Small reduction drives in a cleaning robot need one common double gear, six per robot, 1.2 million a year. It turns on a fixed 2 mm steel pin at up to 2,200 rpm, greased, in a closed case.

Datum: the pin's axis and the outer face of the gear's large wheel. A 12-tooth pinion, module 0.5, profile shift +0.3, drives that wheel at 13.5 mm centre distance; it covers the first 3 mm. The gear in turn drives a 42-tooth wheel, module 0.5, shift −0.3, also at 13.5 mm, which lies between 3.5 and 6.5 mm from the datum face. Each stage must reduce 3.5:1. The case leaves 6.9 mm endwise between two bosses 4.4 to 4.8 mm across.

Tooth force on the small end peaks at 20 N when a drive stalls and is about 6 N in normal running. The neighbouring gears are mostly nylon.

Ratio and centre distance fix the teeth: 42 on the wheel and 12 on the pinion, both of module 0.5. Twelve teeth would be undercut, so the pinion is shifted out by 0.3 and the wheel in by as much.

The wheel is 3 mm wide. The pinion runs on to 6.7 mm, which covers the next wheel's whole face and leaves 0.2 mm of end play. At 20 N on 3 mm of face, with a form factor of 0.3, the root stress is 20 / (3 × 0.5 × 0.3) = 44 MPa. Acetal bears that for a stall, and running stress is a third of it. Acetal also slides well on the steel pin and against nylon teeth.

At this number only injection moulding makes sense. A ring 1 mm deep is sunk into the wheel's face, so the web is 2 mm thick and the thick hub region shrinks more evenly. The bore is 2.1 mm, with a small chamfer to find the pin.

The model, in FreeCAD:

```python
"""First cluster."""

import math

import FreeCAD as App
import Part
from FreeCAD import Vector


def polar(r, angle):
    return Vector(r * math.cos(math.radians(angle)), r * math.sin(math.radians(angle)), 0)


FINE = 0.5
SHIFT = 0.3
BACKLASH = 0.1
PINION = 12
FINE_WHEEL = 42
FACE, CLUSTER_L = 3, 6.7


def ring(r0, r1, z0, z1):
    base = Vector(0, 0, z0)
    return Part.makeCylinder(r1, z1 - z0, base).cut(Part.makeCylinder(r0, z1 - z0, base))


def lead_in(d, size=0.4):
    """Chamfers the mouth of a hole that runs up from z = 0."""
    return Part.makeCone(d / 2 + size, d / 2 - 0.1, size + 0.1)


def gear_outline(module, teeth):
    """Involute teeth of 20 degrees, one of them on +x. Pinions are shifted out, and their wheels in by as much."""
    shift, pressure = SHIFT if teeth < 17 else -SHIFT, math.radians(20)
    root, base, tip = module * (teeth / 2 - 1.25 + shift), module * teeth / 2 * math.cos(pressure), module * (teeth / 2 + 0.95 + shift)

    def half(r):
        roll = math.acos(min(base / r, 1))
        return math.degrees((math.pi / 2 + 2 * shift * math.tan(pressure) - BACKLASH) / teeth + math.tan(pressure) - pressure - math.tan(roll) + roll)

    flank, edges = (base, 0.6 * base + 0.4 * tip, tip), []
    for k in range(teeth):
        angle = 360 * k / teeth
        up, down = [polar(r, angle - half(r)) for r in flank], [polar(r, angle + half(r)) for r in flank[::-1]]
        gap = polar(root, angle + half(base) + 0.1 * 180 / teeth), polar(root, angle + 360 / teeth - half(base) - 0.1 * 180 / teeth)
        edges += [Part.Arc(*up).toShape(), Part.makeLine(up[-1], down[0]), Part.Arc(*down).toShape(),
                  Part.makeLine(down[-1], gap[0]), Part.makeLine(*gap), Part.makeLine(gap[1], polar(base, angle + 360 / teeth - half(base)))]
    return Part.Face(Part.Wire(edges))


wheel = (FINE, FINE_WHEEL)
small = (FINE, PINION)
face = FACE
length = CLUSTER_L
pin = 2

gear = gear_outline(*wheel).extrude(Vector(0, 0, face))
pinion = gear_outline(*small).extrude(Vector(0, 0, length - face))
pinion.translate(Vector(0, 0, face))
gear = gear.fuse(pinion).removeSplitter()
gear = gear.cut(ring(pin / 2 + 2, wheel[0] * (wheel[1] / 2 - 1.55) - 1.6, 0, face - 2))
gear = gear.cut(Part.makeCylinder((pin + 0.1) / 2, length))
gear = gear.cut(lead_in(pin + 0.1, 0.3))

result = gear.removeSplitter()
Part.show(result)
```
